A two-wheeled drive unit must rock a few degrees so that both tyres stay on an uneven floor. This shaft is its pivot.

All distances are from the shaft's middle, alike to both sides.

- The vehicle's post holds two sintered bushes, bore 16 mm, from 8 to 24 mm.
- The drive unit's two plates, bored 16 mm, stand from 24.2 to 36.2 mm.
- Motors start at 44 mm.
- The unit rocks 3.1° each way. Load across the shaft is up to 1 kN, with the suspension fully pressed in. The wheels' pull also tips the unit lengthwise, with up to 75 N m on the shaft.
- The shaft must go in from one end after post and plates are in line, and must not wander out.
- 480 a year; floor dust and oil.

With the tipping, one plate presses with 500 + 75 / 0.0604 = 1,740 N, 14.2 mm outside the middle of its bush. That bends the shaft with 25 N m, or 62 MPa at this diameter. The bush sees 500 + 75 / 0.032 = 2,840 N, or 11 MPa. So the 16 mm bores are ample, and wear decides: C45 bar, turned, then centreless ground along its whole length.

One diameter of 15.96 mm runs right through. It leaves 0.04 mm in the bores and lets the shaft slide in from either end. A shoulder would block that.

Retaining rings hold it instead. Their grooves, 15.2 mm in diameter and 1.1 mm wide, start at the plates' outer faces, 36.2 mm from the middle. The shaft ends 4 mm further out, at 40.2 mm, and so stays clear of the motors. Its ends are chamfered 0.5 mm.

CAD program (build123d, mm):

```python
"""Rocking shaft."""

import math
from build123d import *

SLAB = 12
PIVOT_D = 16
RUNNING = 0.04
BUSH_LIP = 3
END_PLAY = 0.2
POST_FLAT = 21
CROSS_Y = POST_FLAT + BUSH_LIP + END_PLAY
CUT = Mode.SUBTRACT
BOTH = (1, -1)


def outline(corners, plane=Plane.XY):
    """A flat face through corners (u, v) or (u, v, radius)."""
    spots, runs = [Vector(*c[:2]) for c in corners], []
    for k, corner in enumerate(corners):
        here = spots[k]
        if len(corner) < 3 or not corner[2]:
            runs.append([here])
            continue
        back, on = (spots[k - 1] - here).normalized(), (spots[(k + 1) % len(spots)] - here).normalized()
        half = math.acos(back.dot(on)) / 2
        tangent, crown = corner[2] / math.tan(half), corner[2] / math.sin(half) - corner[2]
        runs.append([here + back * tangent, here + (back + on).normalized() * crown, here + on * tangent])
    edges = []
    for run, following in zip(runs, runs[1:] + runs[:1]):
        if len(run) == 3:
            edges.append(Edge.make_three_point_arc(*run))
        if (following[0] - run[-1]).length > 1e-6:
            edges.append(Edge.make_line(run[-1], following[0]))
    return plane * Face(Wire(edges))


def turned(corners, mode=Mode.ADD):
    """Revolves half a section (radius, z) about z."""
    revolve(outline(corners, Plane.XZ), Axis.Z, mode=mode)


def sleeve(bore, d, low, high, edge=0):
    """Half the section of a ring or, with no bore, of a pin; its outer edges are chamfered."""
    outer = [(d / 2 - edge, low), (d / 2, low + edge), (d / 2, high - edge), (d / 2 - edge, high)] if edge else [(d / 2, low), (d / 2, high)]
    return [(bore / 2, low), *outer, (bore / 2, high)]


def double_ended(half):
    """Half the section of a shaft whose two ends are alike."""
    return [(r, -z) for r, z in reversed(half)] + half


JOURNAL = (PIVOT_D - RUNNING) / 2
ROCK_GROOVE = CROSS_Y + SLAB
ROCKING_SHAFT = double_ended([(JOURNAL, ROCK_GROOVE + 3.5), (JOURNAL - 0.5, ROCK_GROOVE + 4), (0, ROCK_GROOVE + 4)])
CLIP_16 = (15.2, 1.1)

with BuildPart() as shaft:
    turned(ROCKING_SHAFT)
    for s in BOTH:
        turned(sleeve(CLIP_16[0], 2 * PIVOT_D, s * ROCK_GROOVE, s * (ROCK_GROOVE + CLIP_16[1])), CUT)

result = shaft.part
```
